- The body-side half of a toy robot's right forearm. With its outer half it closes round the fist's stem and forms the elbow's hinge.
- Datum: elbow axis on the forearm's seam; x toward the body, y back, z up.
- Upper arm: a fork with an 11.5 slot, centred on x 0, with its roof at z 9.25. A 6.1 bore for the pivot runs out to x 9.3.
- Bends forward from straight to 90° and must hold. The forearm and what it carries ask about 22 mN m. A 6 × 1.5 O-ring on this side and another on the outer half give the friction.
- Fist stem: 10 (y) × 8 (x), with a 14 × 12 flange at z −49.05 to −47.55. It must not turn or pull out.
- Outer half: 5.45 spigots, 1 high, at y 0, z −25 and −42, piloted for 2.6 × 8 screws.
- The leg passes at x 21.
- Falls of 850 mm, robot 450 g.
- 100,000 a year.

The hinge sets the shape. A tongue reaches 5.5 mm from the seam, which leaves 0.25 mm to the fork. Its front corner is round so that it can turn, and its rear corner is square and meets the fork's roof when the arm is straight, so the elbow can't bend backward.

A 5.85 mm trunnion stands on the tongue and runs in the 6.1 mm bore. Round it is a groove 0.9 mm deep. With the gap to the fork, the 1.5 mm O-ring is squeezed by nearly a quarter, and that is the friction. The trunnion is cored, as a solid one would sink.

The part is ABS, moulded with 1.5 mm walls and opening along x. At the wrist a notch fits the stem's flat sides and traps its flange. The screw heads lie in wells on this side, where the body hides them. A raised collar below the elbow reaches x 18.6, still clear of the leg.

The strap below the collar stands about 2.4 mm proud at front and back. A solid one would make the section there about 4 mm, against a wall of 1.5 mm, and would sink. So the strap has a slot at front and back, cored 3.1 mm deep from the seam, from 15 to 16.2 mm off the middle and from z −28.5 to −20. That leaves 1.5 mm outside the slot and about 1.2 mm inside it, and the guard on the outer half covers it. Above the slots the collar's own room lies behind the strap and leaves about 2 mm at the seam.

The model, in build123d:

```python
"""Right forearm inner."""

import math
from bisect import bisect
from itertools import accumulate
from build123d import *

def rect(u0, u1, v0, v1, r=0.0):
    return [(u0, v0, r), (u1, v0, r), (u1, v1, r), (u0, v1, r)]


def centred(rows):
    """Rows (v, half width, w0, w1, ...) as (v, u0, u1, w0, w1, ...)."""
    return [(r[0], -r[1], *r[1:]) for r in rows]


WALL = 1.5
RIB = 1.2
DRAFT = 1.0  # degrees, on skins
RIB_DRAFT = 0.6  # degrees, on ribs, bosses and bores
PLAY = 0.25  # between mouldings that move
FIT = 0.1  # between mouldings that stand
FAR = 45.0  # takes a cut or a rib through any wall
PILOT_D, CLEAR_D, BOSS_D, WELL_D, TUBE_D = 2.1, 2.9, 5.5, 5.4, 7.8
SPIGOT = 1.0  # each boss reaches this far into the other half and locates it
SCREW_SEAT = SPIGOT + WALL  # from the parting to the screw's head
RING_CORD = 1.5  # O-rings give the elbows their friction
TONGUE_HALF, TONGUE_R, TRUNNION_D, TRUNNION_X, RING_SEAT = 5.5, 9.0, 6.0, 9.0, 0.9
FOREARM_TOP = -9.6
RIGHT_FOREARM = centred([(-50.8, 14, -12.3, 15.2, 2.1), (-44, 13.8, -12.5, 14.8, 2.1), (-40, 14.8, -14.3, 16, 2.1), (-19, 15.3, -15, 16.2, 2.1), (-14, 14.5, -14.2, 15.3, 2.1), (FOREARM_TOP, 11.8, -11.3, 12.2, 2.3)])
RIGHT_COLLAR = centred([(-20, 16.5, 0, 17.7, 2.1), (-18, 17.2, 0, 18.6, 2.1), (-15.5, 17.2, 0, 18.6, 2.1), (-13.5, 16.4, 0, 17.6, 2.1), (-11.8, 14.6, 0, 15.5, 2.1)])
RIGHT_STRAP, RIGHT_SCREWS = rect(-17.7, 17.7, -30, -14.3), [(0, -25), (0, -42)]
STRAP_SLOTS, STRAP_SLOT_DEPTH = [rect(y, y + 1.2, -28.5, -20) for y in (-16.2, 15)], 3.1  # core the strap from the seam, under the guard
GUARD_SCREWS, GUARD_BOSS_X, GUARD_CUP_D = [(0, -16.5), (0, -33.5)], -8.8, 8.4  # driven from inside the forearm
FIST_Z = -51.0
FIST_STEM = 5.0
FIST_STEM_X = 4.0


def spot(axis, u, v, w):
    """The point at (u, v) across that axis and w along it."""
    return Vector({"X": (w, u, v), "Y": (u, w, v), "Z": (u, v, w)}[axis])


def lean(length, degrees=RIB_DRAFT):
    return abs(length) * math.tan(math.radians(degrees))


def shrunk(corners, inset):
    """The outline moved inward, its arcs on the same centres."""
    points = [complex(*c[:2]) for c in corners]
    turn = math.copysign(1, sum((a.conjugate() * b).imag for a, b in zip(points, points[1:] + points[:1])))
    moved = []
    for a, b, c, corner in zip(points[-1:] + points[:-1], points, points[1:] + points[:1], corners):
        p, q = (b - a) / abs(b - a), (c - b) / abs(c - b)
        at = b + 1j * turn * (p + q) * inset / (1 + (p.conjugate() * q).real)
        r = corner[2] if len(corner) > 2 else 0
        moved.append((at.real, at.imag, r and max(r - inset * math.copysign(1, turn * (p.conjugate() * q).imag), 0.2)))
    return moved


def loop(corners, place):
    """The closed wire of an outline; place puts (u, v) in space."""
    points, bends, edges = [place(*c[:2]) for c in corners], [], []
    for a, b, c, corner in zip(points[-1:] + points[:-1], points, points[1:] + points[:1], corners):
        p, q, r = (a - b).normalized(), (c - b).normalized(), corner[2] if len(corner) > 2 else 0
        half = math.acos(max(p.dot(q), -1)) / 2
        bends.append((b + p * (r / math.tan(half)), b + (p + q).normalized() * (r / math.sin(half) - r), b + q * (r / math.tan(half))) if r else (b, b))
    for bend, following in zip(bends, bends[1:] + bends[:1]):
        if len(bend) == 3:
            edges.append(Edge.make_three_point_arc(*bend))
        if (following[0] - bend[-1]).length > 1e-5:
            edges.append(Edge.make_line(bend[-1], following[0]))
    return Wire(edges)


def sheet(axis, corners, w=0.0):
    """An outline as a face at w."""
    return Face(loop(corners, lambda u, v: spot(axis, u, v, w)))


def stack(axis, *levels):
    """A ruled loft through levels (w, outline)."""
    return Solid.make_loft([loop(corners, lambda u, v: spot(axis, u, v, w)) for w, corners in levels], ruled=True)


def prism(axis, corners, w0, w1, inset=0.0, draft=DRAFT, edge=0.0):
    """An outline extruded from w0 to w1, narrowing by the draft (a negative one widens), its far edge bevelled."""
    if not draft and not edge:
        return Solid.extrude(sheet(axis, shrunk(corners, inset), w0), spot(axis, 0, 0, w1 - w0))
    top = inset + lean(w1 - w0, draft)
    bevel = [(w1 - math.copysign(edge, w1 - w0), shrunk(corners, top))] if edge else []
    return stack(axis, (w0, shrunk(corners, inset)), *bevel, (w1, shrunk(corners, top + edge)))


def rib(axis, corners, tip, root):
    """A rib, or a cut that opens toward root: the outline is its size at the tip."""
    return prism(axis, corners, tip, root, draft=-RIB_DRAFT)


def turned(axis, at, profile):
    """A profile (r, w) or (r, w, radius) revolved about the axis through at."""
    section = Face(loop(profile, lambda r, w: spot(axis, at[0] + 0.8 * r, at[1] + 0.6 * r, w)))
    return Solid.revolve(section, 360, Axis(spot(axis, *at, 0), spot(axis, 0, 0, 1)))


def rod(axis, at, d, w0, w1, draft=0.0, hole=0.0, edge=0.0):
    """A pin or tube, d across at w0 and growing by the draft toward w1; edge is a lead-in at w0."""
    tip = [(d / 2 - edge, w0), (d / 2, w0 + math.copysign(edge, w1 - w0))] if edge else [(d / 2, w0)]
    return turned(axis, at, [(hole / 2, w0), *tip, (d / 2 + lean(w1 - w0, draft), w1), (hole / 2, w1)])


def bore(axis, at, d, mouth, floor):
    """A cored hole, d across at its floor and drafted toward its mouth."""
    return rod(axis, at, d, floor, mouth, RIB_DRAFT)


def boss(axis, at, tip, root, d=BOSS_D, hole=PILOT_D):
    """A drafted tube: d across with that hole at its tip."""
    return turned(axis, at, [(hole / 2, tip), (d / 2, tip), (d / 2 + lean(root - tip), root), (hole / 2 - lean(root - tip), root)])


def eased(rows, count, curved=True):
    """Rows at even steps, on curves that pass through the given ones and never overshoot them."""
    steps = [math.hypot(b[0] - a[0], max(abs(q - p) for p, q in zip(a[1:4], b[1:4]))) for a, b in zip(rows, rows[1:])]
    rates = [[(q - p) / h for p, q in zip(a, b)] for a, b, h in zip(rows, rows[1:], steps)]
    slopes = [rates[0], *([2 * p * q / (p + q) if p * q > 0 else 0 for p, q in zip(a, b)] for a, b in zip(rates, rates[1:])), rates[-1]]
    run, out = [0, *accumulate(steps)], []
    for i in range(count):
        k = min(bisect(run, s := run[-1] * i / (count - 1)), len(steps)) - 1
        t, h = (s - run[k]) / steps[k], steps[k]
        ways = (slopes[k], slopes[k + 1]) if curved else (rates[k], rates[k])
        out.append([(1 + 2 * t) * (1 - t) ** 2 * a + t * (1 - t) ** 2 * h * p + t * t * (3 - 2 * t) * b + t * t * (t - 1) * h * q for a, b, p, q in zip(rows[k], rows[k + 1], *ways)])
    return out


def inside(rows, side, inset, shut, curved, mid):
    """Rows (v, u0, u1, height, ...) of the half on that side, a wall of inset further in; shut says which ends have a wall."""
    rows = [(*r[:3], side * (r[3 + (side > 0)] - mid), *r[5:]) for r in rows]
    if not inset:
        return rows
    fine, sign = eased(rows, 240, curved), math.copysign(1, inset)
    first, last = (rows[k][0] + way * (inset if wall else -abs(inset) / 3) for k, way, wall in zip((0, -1), (1, -1), shut))
    out = []
    for v in [first, *(r[0] for r in (fine[::8] if curved else rows[1:-1]) if first + 0.3 < r[0] < last - 0.3), last]:
        near = [(r, math.sqrt(max(inset ** 2 - (r[0] - v) ** 2, 0))) for r in fine if abs(r[0] - v) <= abs(inset) + 1e-6]
        sizes = [way * sign * min(way * sign * r[i] - reach for r, reach in near) for i, way in ((1, -1), (2, 1), (3, 1))]
        out.append((v, *sizes, *min(fine, key=lambda r: abs(r[0] - v))[4:]))
    return out


def station(axis, rows, v, side, mid):
    """Places a section: the end ones lean in, so that flat ends have draft too."""
    tilt = lean(1, DRAFT) * (rows[0][0] + rows[-1][0] - 2 * v) / (rows[-1][0] - rows[0][0])
    return lambda u, h: spot(axis, u, v + tilt * h, mid + side * h)


def hull(axis, rows, side, inset=0.0, shut=(True, True), mid=0.0, count=16):
    """The half of a smooth body on that side of its parting, lofted through rows (v, u0, u1, w0, w1, n); n is 2 for an
    ellipse and 4 for a full section. With an inset it is the room inside, which runs a little past the parting."""
    rows, wires, past = eased(inside(rows, side, inset, shut, True, mid), count), [], max(inset, 0) / 3
    for k, (v, u0, u1, h, n) in enumerate(rows):
        a, b = rows[max(k - 1, 0)], rows[min(k + 1, count - 1)]
        steep = min(math.hypot(1, max(abs(b[1] - a[1]), abs(b[2] - a[2])) / max(b[0] - a[0], 0.01)), 4)
        place, half, slope = station(axis, rows, v, side, mid), (u1 - u0) / 2, lean(steep * (h + past), 1.5)
        turns = [(math.cos(t * math.pi / 200), math.sin(t * math.pi / 200) ** (2 / n) if 0 < t < 200 else 0) for t in range(201)]
        fine = [place(u0 + half + (half - slope * rise) * math.copysign(abs(c) ** (2 / n), c), (h + past) * rise - past) for c, rise in turns]
        run = [0, *accumulate((q - p).length for p, q in zip(fine, fine[1:]))]
        marks = [(bisect(run, s := run[-1] * i / 12) - 1, s) for i in range(1, 12)]
        points = [fine[0], *(fine[i] + (fine[i + 1] - fine[i]) * ((s - run[i]) / (run[i + 1] - run[i])) for i, s in marks), fine[-1]]
        ways = [(place(-slope, way * (h + past)) - place(0, 0)).normalized() * (run[-1] / 12) for way in (1, -1)]
        wires.append(Wire([Edge.make_spline(points, ways, parameters=list(range(13)), scale=False), Edge.make_line(fine[-1], fine[0])]))
    return Solid.make_loft(wires)


def united(first, *others):
    return first.fuse(*others) if others else first


def grow(*solids):
    """Adds features to the part being built."""
    add(list(solids))


def carve(*solids):
    """Cuts features from the part being built."""
    add(list(solids), mode=Mode.SUBTRACT)


def hollow(room, *kept):
    """Hollows the part being built; what is kept stays in the room as its ribs and bosses."""
    carve(room.cut(*kept) if kept else room)


def bosses(axis, sites, side, heads, mid=0.0):
    """Screw bosses of the half on that side: wells if the screws' heads lie in it, else tubes with a pilot hole."""
    tip, root = mid - side * SPIGOT, mid + side * FAR
    return [rod(axis, at, TUBE_D, tip, root, RIB_DRAFT) if heads else boss(axis, at, tip, root) for at in sites]


def screw_seats(axis, sites, side, heads, mid=0.0):
    """Finishes the bosses at the parting: spigots on one half; sockets, clearance holes and counterbores in the other."""
    if heads:
        socket, well = BOSS_D / 2 + FIT / 2, WELL_D / 2
        steps = [(0, -1), (socket, -1), (socket, SPIGOT), (CLEAR_D / 2, SPIGOT), (CLEAR_D / 2, SCREW_SEAT), (well, SCREW_SEAT), (well + lean(FAR), FAR), (0, FAR)]
        carve(*(turned(axis, at, [(r, mid + side * w) for r, w in steps]) for at in sites))
    else:
        grow(*(rod(axis, at, BOSS_D - FIT / 2, mid - side * SPIGOT, mid, hole=PILOT_D, edge=0.3) for at in sites))


def tongue(side, inset=0.0):
    """Round in front; its square rear corner stops the elbow at straight."""
    corners = [(-TONGUE_R, -16), (TONGUE_R, -16), (TONGUE_R, TONGUE_R + PLAY, 0.6), (-TONGUE_R, TONGUE_R + PLAY, TONGUE_R + PLAY)]
    return prism("X", corners, -side * inset / 3, side * (TONGUE_HALF - inset), inset, edge=0 if inset else 0.4)


def trunnion(side):
    return rod("X", (0, 0), TRUNNION_D - 1.5 * FIT, side * TRUNNION_X, side * (TONGUE_HALF - 1), RIB_DRAFT, edge=0.4)


def ring_pad(side):
    return rod("X", (0, 0), TRUNNION_D + 2 * (RING_CORD + WALL), side * (TONGUE_HALF - RING_SEAT - RIB), side * TONGUE_HALF)


def ring_seat(side):
    """A groove round the trunnion; its O-ring presses on the fork."""
    return rod("X", (0, 0), TRUNNION_D + 2 * RING_CORD + 0.6, side * (TONGUE_HALF - RING_SEAT), side * (TONGUE_HALF + 0.1), hole=TRUNNION_D)


def trunnion_core(side, through=False):
    return bore("X", (0, 0), TRUNNION_D - 2.6, 0, side * (TRUNNION_X + 0.1 if through else TRUNNION_X - RIB))


def right_forearm_skin(side, inset=0.0):
    collar = [hull("X", RIGHT_COLLAR, side, inset, count=10)] if side > 0 else []
    return united(hull("X", RIGHT_FOREARM, side, inset), *collar, tongue(side, inset))


def wrist_notch(side):
    return rib("X", rect(-FIST_STEM - FIT / 2, FIST_STEM + FIT / 2, -200, FIST_Z + 3), side * (FIST_STEM_X + FIT / 2), -side)


def guard_sockets():
    """The guard's bosses seat in these, and are screwed through their floors."""
    return [hole for at in GUARD_SCREWS for hole in (bore("X", at, BOSS_D + 1.5 * FIT, -FAR, GUARD_BOSS_X), rod("X", at, CLEAR_D, GUARD_BOSS_X - 1, 0))]


side = 1

with BuildPart() as arm:
    grow(right_forearm_skin(side), trunnion(side))
    if side > 0:
        grow(prism("X", RIGHT_STRAP, 0, 4.6))
        carve(*(rib("X", slot, STRAP_SLOT_DEPTH, -side) for slot in STRAP_SLOTS))
    cups = [rod("X", at, GUARD_CUP_D, GUARD_BOSS_X + WALL, -FAR, RIB_DRAFT) for at in GUARD_SCREWS] if side < 0 else []
    hollow(right_forearm_skin(side, WALL), *bosses("X", RIGHT_SCREWS, side, side > 0), ring_pad(side), *cups)
    carve(trunnion_core(side), ring_seat(side), wrist_notch(side), *(guard_sockets() if side < 0 else []))
    screw_seats("X", RIGHT_SCREWS, side, side > 0)

result = arm.part
```
